Six keys on a mower's deck have to work its switches and keep rain out whenever the lid above them is open. Heights count from the top of the circuit board. The switches' tops are at 5.1 mm; the deck's underside is at 9.5 mm and its top at 13 mm. The deck has six 10.6 mm holes over the switches, in two rows 22 mm apart, with three keys 26 mm apart in each. Along the rows the board's screw posts leave 77 mm, and a display starts 20 mm ahead of the front row. The board ends 11 mm behind the rear row. Wet or gloved fingers press the keys, summer and winter. One is needed for each of 20,000 mowers a year.

Six sealed keys in one piece call for a soft sheet that flexes between them. Silicone stays supple in cold and sun, and pressing it in a mould forms keys, seal and supports together.

The sheet is 42 by 72 mm and 1.4 mm thick. A frame under its edge stands on the board and is squeezed by 0.7 mm, which pushes the sheet up. A narrow bead on top then meets the deck 0.2 mm early and seals round all six holes at once.

Each key is 9.8 mm across, free in its hole, and stands 1.5 mm above the deck so that a gloved finger finds it. Its top edge is rounded by 1 mm. Underneath, a 4 mm pip ends 0.5 mm above the switch, so tolerances can't hold a switch down. The mould parts under the sheet.

CAD program (CadQuery, mm):

```python
"""Keymat. Its frame is squeezed between the display board and the deck, where a bead seals; a pip under each key stands 0.5 over its switch.
The top of the board, from which the brief counts heights, is at z = 232; x points forward."""

import math
import cadquery as cq

WALL = 3.5
DRAFT = math.tan(math.radians(1))
KEYPAD_Z = 245
KEY_D, KEY_PROUD, MAT, MAT_Z, MAT_T, PIP_Z = 10, 1.5, (-87, -45, 36), 239.3, 1.4, 237.6
KEYS = [(x, y) for x in (-55, -77) for y in (-26, 0, 26)]
BOARD_T = 1.6
DISPLAY_Z = 230.4


def boss(x, y, root, tip, d, draft=DRAFT):
    """An upright boss or core pin, d across at its tip."""
    height = abs(tip - root)
    return cq.Solid.makeCone(d / 2 + draft * height, d / 2, height, cq.Vector(x, y, root), cq.Vector(0, 0, math.copysign(1, tip - root)))


def contour(x0, x1, half, by, radius):
    """A rectangle with all its sides moved outward and its corners rounded."""
    return cq.Sketch().rect(x1 - x0 + 2 * by, 2 * (half + by)).vertices().fillet(radius)


def prism(rectangle, root, tip, by=0.0, radius=1.0, draft=DRAFT):
    """A rectangle, grown by so much at its tip, with draft toward its root."""
    x0, x1, half = rectangle
    more = draft * abs(tip - root)
    return (
        cq.Workplane("XY", origin=((x0 + x1) / 2, 0, root))
        .placeSketch(
            contour(x0, x1, half, by + more, radius + more),
            contour(x0, x1, half, by, radius).moved(cq.Location(cq.Vector(0, 0, tip - root))),
        )
        .loft(ruled=True)
    )


foot, sheet, bead = DISPLAY_Z + BOARD_T - 0.7, MAT_Z, KEYPAD_Z - WALL + 0.2
mat = (
    prism(MAT, sheet, sheet + MAT_T, radius=3)
    .union(prism(MAT, sheet, foot, -0.6, 2.4))
    .cut(prism(MAT, foot - 1, sheet, -3, 1))
    .union(prism(MAT, sheet + 1, bead, -1.3, 1.7).cut(prism(MAT, bead + 0.1, sheet, -2.3, 0.7)))
)
for x, y in KEYS:
    mat = mat.union(cq.Workplane(obj=boss(x, y, sheet + 0.5, KEYPAD_Z + KEY_PROUD, KEY_D - 0.2)))
    mat = mat.union(cq.Workplane(obj=boss(x, y, sheet + 0.5, PIP_Z, 4)))

result = mat.faces(">Z").edges().fillet(1)
```
